A sheet-steel wall, leaning 11° from upright, parts a warm compressor bay from the cooled air of a telecom cabinet, and its lower part needs insulating on the cabinet side. Measured up the slope from its lower bend and sideways from the middle, closed M4 nuts 7.9 mm across stand 11 mm proud at x 55 and 105, 8.3 up, and rubber grommets with 18 mm lips surround drain pipes at x 0 and 160, 74.2 up. Foam on the side walls leaves x ±217 free, and foam under a drain pan meets the slope 102.7 up; 3,000 sets a year, one lining in each.

Compressor heat that crosses the wall has to be pumped out again, so as much of the bare steel as possible is covered. The lining is 434 mm wide, which fills the space between the side walls' foam. It runs from 1 mm above the bend to 100.7 mm up the slope, just short of the foam under the pan.

Closed-cell foam 5 mm thick, at about 0.035 W/mK, adds 0.005 / 0.035 = 0.14 m²K/W to the steel, which has next to none of its own. Closed cells also keep out any damp from the air.

The nuts stand taller than the foam, so they pass through 10 mm holes, with 1 mm of room all round. Holes of 20 mm do the same for the grommets' lips, which would otherwise hold the sheet off the wall. Die-cutting makes outline and holes together, and an adhesive back holds the lining without further holes in the wall.

CAD program (CadQuery, mm):

```python
"""Lower lining. The origin lies in the middle of the wall's upper bend, 335 mm up the slope from the lower one; y runs up the slope, and z from the steel into the cabinet."""

from math import cos, radians
import cadquery as cq

WIDTH = 446
SHEET = 1.0
SIDE = WIDTH / 2
LINING = 5
NUT_RELIEF = 10
LINED = SIDE - SHEET - LINING
KNEE_Z, SLOPE_ANGLE, SLOPE_LENGTH = 440, 11, 335
GROMMET_HOLE = 14
PAN_FLOOR = 217
DRAIN_X = 160
DRAIN_Z = 184
OVERFLOW_X = 0
OUTLET_X = (DRAIN_X, OVERFLOW_X)
OUTER_FAN_AT = (80, 255)
BRACKET_HOLE = 25
OUTER_BRACKET_SPAN, OUTER_FOOT_SCREW = 122, 14


def down_slope(z):
    return (KNEE_Z - z) / cos(radians(SLOPE_ANGLE))


# Places on the slope's cabinet side; y is negative below the upper bend, the knee
LOW, HIGH = 1 - SLOPE_LENGTH, -down_slope(PAN_FLOOR - LINING - 2)
DRAINS = [(x, -down_slope(DRAIN_Z)) for x in OUTLET_X]
OUTER_FOOT = down_slope(OUTER_FAN_AT[1] - OUTER_BRACKET_SPAN)
BRACKET_SCREWS = [(OUTER_FAN_AT[0] + v * BRACKET_HOLE, -OUTER_FOOT_SCREW - OUTER_FOOT) for v in (-1, 1)]

lining = (
    cq.Workplane("XY")
    .moveTo(0, (LOW + HIGH) / 2)
    .rect(2 * LINED, HIGH - LOW)
    # Holes for the closed nuts, then for the drain grommets
    .pushPoints(BRACKET_SCREWS)
    .circle(NUT_RELIEF / 2)
    .pushPoints(DRAINS)
    .circle(GROMMET_HOLE / 2 + 3)
    .extrude(LINING)
)

result = lining
```
